- Job: the elbow of a tube fitting for ultrapure water and acids up to 200 °C; 50,000 a year.
- Datum: the crossing of the two port axes, at 90°. Places run along each axis; sizes are diameters, in mm.
- Sleeve, one per port: bore 16.3; 45° seat from 16.9 at place 23.0; tubular tongue 19.2 to 21.6, tip at 19.5, which must seal without axial force; land 21.7, ending at 27.5.
- Tube on the sleeve: 21.5 across. From 37.5 the sleeve flares at 25° from 18.6, under 1.45 of tube, which must seal on the port.
- Nut: thread 27 x 1.814, 60°; stops at 22.4.
- Gauge ring: seat 27.2 from 18.6 to 21.2; front shoulder 28.4; two opposite keys 3.2 wide, reaching 14.5 from the axis.
- Loads: 7 bar up to 60 °C, falling evenly to 2.5 bar at 200 °C; 780 N pull on each thread.
- Marking flats, 6 wide, on both broad faces.
- Passage: at least 15.8 throughout.

Hot acids and a complex shape at 50,000 a year call for injection-moulded PFA. The halves part in the plane of both legs, so keys and marking pads release. Two slides form the bores, drafted 0.6° from 15.8 at the bend to 16.3 at the seats.

The tongue is 1.2 thick, so its groove is 1.1 wide, from 19.3 to 21.5. The floor at 19.4 leaves 0.1 under the tip, so the 45° seat closes first. The socket widens from 21.8 to 22.1 to clear the tube. Its 25° mouth stands 1.45 off the sleeve's flare, so the tube seals there.

Under the thread root the section beside the collar is π/4 x (25² - 21.8²) = 118 mm²; 780 N gives 6.6 MPa, about half of yield at 23 °C. At 200 °C yield is only about 5 MPa, so the thread creeps and the nut loses pull: it must be retightened, cold, after the first hot run. The pressure alone, 0.25 MPa on the 23.2 mouth, pulls 106 N there, or 0.9 MPa, which the thread bears hot. The legs are 23.2 across, with 3.7 of wall at the bend.

Each back flange has a flat toward the other leg, which leaves 3.7 of mould metal between them. The gate sits on a pad behind the bend and is milled flush.

CAD program (CadQuery, mm):

```python
"""Body."""

import cadquery as cq
from math import radians, sqrt, tan

TUBE_ID = 15.8
THREAD_D, ROOT_D, PITCH = 27, 25, 25.4 / 14
RELIEF_D, RELIEF_END, FIRST_CREST = 24.9, 23.6, 24.2
PORT_END = 39
LEG_D, CORNER_R = 23.2, 2
BACK_FLANGE_D, RING_SEAT_D, FRONT_FLANGE_D, FLANGE_FLAT = 30.2, 27.2, 28.4, 13.8
COLLAR_START, RING_SEAT_START, RING_SEAT_END, COLLAR_END = 16.4, 18.6, 21.2, 22.4
KEY_W, KEY_L, KEY_TOP = 3.2, 1.9, 14.5
PAD_W, PAD_REACH, PAD_TOP, PAD_R, PAD_EDGE_R, PAD_DRAFT = 8, 11, 12, 1.2, 0.3, 5
GATE_PAD_D, GATE_PAD_TOP, GATE_PAD_H, GATE_PAD_R = 8, 12.5, 3, 1.5
SEAT_BORE, SEAT_LAND, SEAT_D, LIP_D, SOCKET_D = 16.3, 0.3, 18.1, 19.3, 21.5
GROOVE_FLOOR, GROOVE_R, LIP_END, LIP_CHAMFER = 19.4, 0.2, 23.6, 0.2
CONE_D = SEAT_BORE + 2 * SEAT_LAND
SEAT_START = LIP_END - (SEAT_D - CONE_D) / 2  # 45 degree cone
SOCKET_PLAY = 0.3
LEAD_IN_L = 0.75
BACK_SLOPE = tan(radians(25))
MOUTH_D, THROAT_D = 23.2, 22.1
MOUTH_START = PORT_END - (MOUTH_D - THROAT_D) / 2 / BACK_SLOPE
NUT_GAP = 5
NUT_AT = COLLAR_END + NUT_GAP
PORTS = [
    cq.Plane(origin=(0, 0, 0), xDir=(0, 1, 0), normal=(-1, 0, 0)),
    cq.Plane(origin=(0, 0, 0), xDir=(1, 0, 0), normal=(0, -1, 0)),
]


def half_section(*corners):
    """The half section of a round feature about Z, from (diameter, place) corners."""
    return cq.Workplane("XZ").polyline([(d / 2, z) for d, z in corners]).close()


def thread_groove():
    """One turn of the 60 degree groove, with a root flat of a quarter pitch."""
    over_d, root = THREAD_D + 0.1, PITCH / 8
    mouth = root + (over_d - ROOT_D) / 2 * tan(radians(30))
    path = cq.Wire.makeHelix(PITCH, PITCH, ROOT_D / 2)
    section = half_section((ROOT_D, -root), (over_d, -mouth), (over_d, mouth), (ROOT_D, root))
    return section.sweep(path, isFrenet=True)


def port_outside():
    """Collar and thread of one leg along Z; +X is the outside of the bend."""
    turns = round((NUT_AT - RELIEF_END) / PITCH) + 2
    port = half_section(
        (0, COLLAR_END), (RELIEF_D, COLLAR_END), (RELIEF_D, RELIEF_END), (THREAD_D, RELIEF_END + PITCH / 3),
        (THREAD_D, PORT_END - PITCH / 2), (RELIEF_D, PORT_END), (0, PORT_END)).revolve()
    # Drawn only from the collar to just under a nut that stands 5 off it; on the part the groove runs on to the port's end
    groove = thread_groove().val()
    port = port.cut(cq.Workplane("XY").newObject([
        groove.moved(cq.Location((0, 0, FIRST_CREST + (turn - 1.5) * PITCH))) for turn in range(turns)]))
    # Collar: the nut's stop, and the keyed seat for an optional gauge ring, which is not fitted
    flat_half_w = sqrt((BACK_FLANGE_D / 2) ** 2 - FLANGE_FLAT**2)
    back_flange = (
        cq.Workplane("XY", origin=(0, 0, COLLAR_START))
        .moveTo(-FLANGE_FLAT, -flat_half_w)
        .threePointArc((BACK_FLANGE_D / 2, 0), (-FLANGE_FLAT, flat_half_w))
        .close()
        .extrude(RING_SEAT_START - COLLAR_START)
    )
    ring_seat = half_section(
        (0, RING_SEAT_START), (RING_SEAT_D, RING_SEAT_START), (RING_SEAT_D, RING_SEAT_END),
        (FRONT_FLANGE_D, RING_SEAT_END), (FRONT_FLANGE_D, COLLAR_END), (0, COLLAR_END)).revolve()
    keys = cq.Workplane("XY", origin=(0, 0, COLLAR_END - KEY_L)).rect(KEY_W, 2 * KEY_TOP).extrude(KEY_L)
    return port.union(back_flange).union(ring_seat).union(keys)


def port_inside():
    """Bore, lip, seal groove, socket and mouth cone of one leg along Z."""
    room = half_section(
        (0, 0), (TUBE_ID, 0), (SEAT_BORE, SEAT_START), (CONE_D, SEAT_START), (SEAT_D, LIP_END),  # bore and seat
        (LIP_D - 2 * LIP_CHAMFER, LIP_END), (LIP_D, LIP_END - LEAD_IN_L),  # lip
        (LIP_D, GROOVE_FLOOR), (SOCKET_D, GROOVE_FLOOR), (SOCKET_D, LIP_END),  # groove
        (SOCKET_D + SOCKET_PLAY, LIP_END + LEAD_IN_L / 2), (THROAT_D, MOUTH_START),  # socket
        (MOUTH_D, PORT_END), (0, PORT_END)).revolve()
    return room.edges().filter(lambda e: abs(e.Center().z - GROOVE_FLOOR) < 0.1).fillet(GROOVE_R)


def bend(d):
    """The quarter ball that joins two legs of diameter d."""
    ball = cq.Workplane(cq.Plane(origin=(0, 0, 0), xDir=(-1, -1, 0), normal=(1, -1, 0))).sphere(d / 2)
    return ball.intersect(cq.Workplane("XY").box(d, d, 2 * d, centered=(False, False, True)))


def marking_pad():
    """The flat L on top of the bend."""
    w = PAD_W / 2
    outline = (
        cq.Sketch()
        .polygon([(w, w), (-PAD_REACH, w), (-PAD_REACH, -w), (-w, -w), (-w, -PAD_REACH), (w, -PAD_REACH), (w, w)])
        .vertices()
        .fillet(PAD_R)
    )
    return (
        cq.Workplane("YX", origin=(0, 0, PAD_TOP))
        .placeSketch(outline)
        .extrude(2, taper=-PAD_DRAFT)
        .faces(">Z")
        .edges()
        .fillet(PAD_EDGE_R)
    )


legs = [cq.Workplane(port).circle(LEG_D / 2).extrude(COLLAR_START) for port in PORTS]
body = legs[0].union(legs[1]).union(bend(LEG_D))
body = body.edges("%ELLIPSE").fillet(CORNER_R)
upper_pad = marking_pad()
body = body.union(upper_pad).union(upper_pad.mirror("XY"))
# Gate pad
gate_pad = cq.Solid.makeCone(
    (GATE_PAD_D + GATE_PAD_H) / 2, GATE_PAD_D / 2, GATE_PAD_H,
    pnt=cq.Vector(0, GATE_PAD_TOP - GATE_PAD_H, 0), dir=cq.Vector(0, 1, 0))
body = body.union(cq.Workplane(obj=gate_pad))
body = body.faces(">Y").edges().fillet(GATE_PAD_R)
outside, inside = port_outside().val(), port_inside().val()
for port in PORTS:
    body = body.union(cq.Workplane(obj=outside.moved(cq.Location(port))))
for port in PORTS:
    body = body.cut(cq.Workplane(obj=inside.moved(cq.Location(port))))
body = body.cut(bend(TUBE_ID))

result = body
```
